A hollow rubber bumper, bonded on by its two feet, runs round a mobile robot's base and stops short of the charging contacts, where each open end must be closed and held down. The profile is 35 mm high and 8.5 mm thick with 4 mm outer edges, and starts 8.1 mm to one side of a 3.4 mm hole in the base's 3.2 mm plastic wall, which takes an M3 screw with a nut behind; the wall has a radius of 233 mm at that hole and leans inward by 2.5° as it rises. In use the piece may meet a door frame while the 40 kg robot backs at 0.2 m/s, an energy of 0.8 J. Yearly need: 240.

This end cap should carry on the bumper's outline, end it in a half round, and pass a knock straight to the wall.

I make it solid, 8.5 mm thick, with its back curved to the base, so a blow presses it flat against the wall. PA12 is tough, and powder printing forms the double curve without a mould.

Seen from outside, it is 34.8 mm high. One end is a half circle of 17.4 mm radius about the screw. The other runs about 8 mm toward the profile and stops 0.2 mm short of it. So it covers the hollow but doesn't hold the rubber down; the bond under the profile's feet must do that, right up to the end. The straight upper and lower edges continue the profile's 4 mm rounding.

The half round carries the same 4 mm on round its outer rim. Rounding along the straight edges alone would leave all 55 mm of that rim square, 8.5 mm off the wall at ankle height, where it can graze skin and catch on a door frame.

One M3 screw holds it. The head sinks into a 7 mm counterbore 3 mm deep, so it doesn't stand out where things rub past, and 5.5 mm of nylon stays under it.

The part in build123d (millimetres):

```python
"""Bumper end. Shuts the profile, and is screwed to the bell, which is the base's plastic wall; z points outward, and the profile lies toward +x."""

import math
from build123d import *

CLEAR = {3: 3.4, 4: 4.5, 5: 5.5, 6: 6.6, 8: 9, 10: 10.5}  # clearance holes
GLUE = 0.1  # bond line
BELL_LINE = [(235.5, 35), (227.5, 215), (158.2, 353), (156, 385)]  # radius and height of its corners
BUMPER_Z = 85
BUMPER_H = 35
BUMPER_T = 8.5
BUMPER_EDGE = 4
BUMPER_SCREW_BEARING, BUMPER_START, BUMPER_SINK = 30, 32, (7, 3)  # the middle of its round ends, where the hollow profile begins, and the screws' counterbore


def sin(degrees):
    return math.sin(math.radians(degrees))


def cos(degrees):
    return math.cos(math.radians(degrees))


def tan(degrees):
    return math.tan(math.radians(degrees))


def radial(bearing, r, z, rise=0):
    """A plane at radius r and height z that looks outward, and upward by rise; its x axis is level."""
    out = Vector(sin(bearing), -cos(bearing), 0)
    return Plane(out * r + Vector(0, 0, z), (cos(bearing), sin(bearing), 0), out * cos(rise) + Vector(0, 0, sin(rise)))


def bell_cone(z, depth=0.0):
    """Radius and lean of the bell's straight stretch at height z."""
    (r0, z0), (r1, z1) = BELL_LINE[:2] if z < BELL_LINE[1][1] else BELL_LINE[1:3]
    lean = math.degrees(math.atan2(r0 - r1, z1 - z0))
    return r0 - (z - z0) * tan(lean) - depth / cos(lean), lean


def on_bell(bearing, z, depth=0.0):
    """The plane that touches the bell's skin there, or lies depth under it."""
    r, lean = bell_cone(z)
    return radial(bearing, r, z, lean).offset(-depth)


def on_bumper(bearing):
    """An upright section through the bumper: x points out of the bell's skin, and y up along it."""
    skin = on_bell(bearing, BUMPER_Z)
    return Plane(skin.origin, skin.z_dir, -skin.x_dir)


home, reach = on_bell(0, BUMPER_Z).location.inverse(), BUMPER_START - BUMPER_SCREW_BEARING
with BuildPart() as band:
    with BuildSketch(on_bumper(-reach - 5)):
        Rectangle(BUMPER_T, BUMPER_H, align=(Align.MIN, Align.CENTER))
    revolve(axis=Axis.Z, revolution_arc=2 * reach + 4.95)
with BuildPart() as end:
    with BuildSketch():
        Circle(BUMPER_H / 2 - GLUE)
        Rectangle(BUMPER_H, BUMPER_H - 2 * GLUE, align=(Align.MIN, Align.CENTER))
    extrude(amount=2 * BUMPER_T, both=True)
    add(home * band.part, mode=Mode.INTERSECT)
    fillet(end.faces().sort_by(Axis.Z)[-1].edges().sort_by(Axis.X)[:-1], BUMPER_EDGE)  # the outer rim, all but its end at the profile
    with Locations((0, 0, BUMPER_T)):
        CounterBoreHole(CLEAR[3] / 2, BUMPER_SINK[0] / 2, BUMPER_SINK[1])

result = end.part
```
